- Two long walls of a grill fold together like a book. This piece keeps them shut in the bag and lets go to a pull by hand.
- Datum: the hinge axis; y along the folded wall, z square to it from the plane between the walls.
- It is carried by its own wall, on a stainless face at z 18.2 that looks toward the other wall.
- It holds on the other wall's lip: 0.8 mm sheet from z 0 to z −0.8, with its free edge at y 196. The lip ends 6 mm in from the wall's end. The catch's middle is 8 mm in from there, so the lip takes 3.2 mm of its width.
- Its own wall has the same lip, from z 0 to 0.8 with its edge at y 196. The catch has to pass it freely.
- Beyond the lip the other wall is hollow to z −18.
- Walls are pulled apart at the rim, y 300, with 30 N at most. Two catches share this: 23 N each.
- Must snap shut by pressing the walls together.
- Outdoors, ash and damp. 60,000 a year.

Snapping over an edge again and again calls for a spring, and damp ash calls for stainless, so this is 301 spring strip, 0.5 mm thick and 10.5 mm wide.

A 16 mm foot lies on the carrying face for spot welding. The strip then turns square and crosses to the other wall, which gives an arm of about 20 mm. Its nose reaches some 1.3 mm under the lip's edge. At that length the arm gives 1 mm for about 8 N, so the nose springs aside with roughly 10 N.

Both flanks of the nose slope 35°. The outer one leads it in when the walls are pressed together; the inner one lets it ride out again under a pull, so no button is needed. I expect the pull to stay below 23 N, to be tested.

The bends have a 2 mm inside radius, four thicknesses, so that the hard strip doesn't crack. It is blanked and formed on a multi-slide.

The model, in OpenSCAD:

```openscad
// Pack catch. Keeps the folded walls shut: one stands in a hollow end (stile) of each wall and snaps behind the other wall's lip (return).

$fn = 96;
eps = 0.01;

T = 0.8;
STILE_D = 19;
RETURN_YS = [128, 196];
SPRING_T = 0.5;
SPRING_R = 2;
// the nose of a clip, and its room to the edge that it holds
SNAP_ANGLE = 35;
SNAP_RAMP = 4.2;
SNAP_LEAD = 5.5;
SNAP_GAP = 0.6;
// the catch that keeps the folded walls shut
PACK_W = 10.5;
PACK_FOOT = 16;

function direction(heading) = [cos(heading), sin(heading)];
function left(heading) = [-sin(heading), cos(heading)];
function heading(a, b) = atan2(b[1] - a[1], b[0] - a[0]);

// The corners of a line, from its start and the heading and length of each stretch.
function run(start, stretches, i = 0) =
    i == len(stretches)
        ? [start]
        : concat([start], run(start + stretches[i][1] * direction(stretches[i][0]), stretches, i + 1));

// The end of a spring finger that points to -z and holds behind a sheet's far face; the nose stands out to one side.
function snap_nose(x, keeper, side) =
    run([x, keeper + SNAP_GAP + 0.1],
        [[side * SNAP_ANGLE - 90, SNAP_RAMP], [-side * SNAP_ANGLE - 90, SNAP_LEAD]]);

PACK_Z = STILE_D - T - SPRING_T / 2;
PACK_Y = RETURN_YS[1] + SNAP_GAP + SPRING_T / 2;
PACK_LINE = concat([[PACK_Y - PACK_FOOT, PACK_Z], [PACK_Y, PACK_Z]], snap_nose(PACK_Y, -T, -1));

// One face of a bent sheet, at a distance to the left of its middle line; r is the bend radius of the middle line.
function face(line, distance, r) =
    let (
        last = len(line) - 1,
        headings = [for (i = [0 : last - 1]) heading(line[i], line[i + 1])]
    )
    [
        line[0] + distance * left(headings[0]),
        for (i = [1 : last - 1])
            let (
                u = headings[i - 1],
                turn = (headings[i] - u + 540) % 360 - 180,
                setback = r * tan(abs(turn) / 2),
                centre = line[i] - setback * direction(u) + sign(turn) * r * left(u),
                steps = ceil($fn * abs(turn) / 360)
            )
            for (k = [0 : steps])
                centre + (distance - sign(turn) * r) * left(u + turn * k / steps),
        line[last] + distance * left(headings[last - 1])
    ];

// Bent sheet seen edge-on, from the corners of its middle line.
module section(line, t, radius) {
    // up one face of the sheet and back down the other
    up = face(line, t / 2, radius + t / 2);
    down = face(line, -t / 2, radius + t / 2);
    polygon(concat(up, [for (i = [len(down) - 1 : -1 : 0]) down[i]]));
}

// A bent strip that is centred on the plane of its middle line; the corners of its tip are rounded.
module strip(line, width, corner, t, radius) {
    tip = line[len(line) - 1];
    tip_heading = heading(line[len(line) - 2], tip);

    rotate([90, 0, 90])
        difference() {
            linear_extrude(width, center = true)
                section(line, t, radius);

            translate([tip[0], tip[1], 0])
                rotate([0, 0, tip_heading])
                    rotate([90, 0, 0])
                        linear_extrude(t + 2 * eps, center = true)
                            for (side = [0, 1])
                                mirror([0, side, 0])
                                    translate([-corner, width / 2 - corner])
                                        difference() {
                                            square(corner + eps);
                                            circle(corner);
                                        }
        }
}

strip(PACK_LINE, PACK_W, 2, SPRING_T, SPRING_R);
```
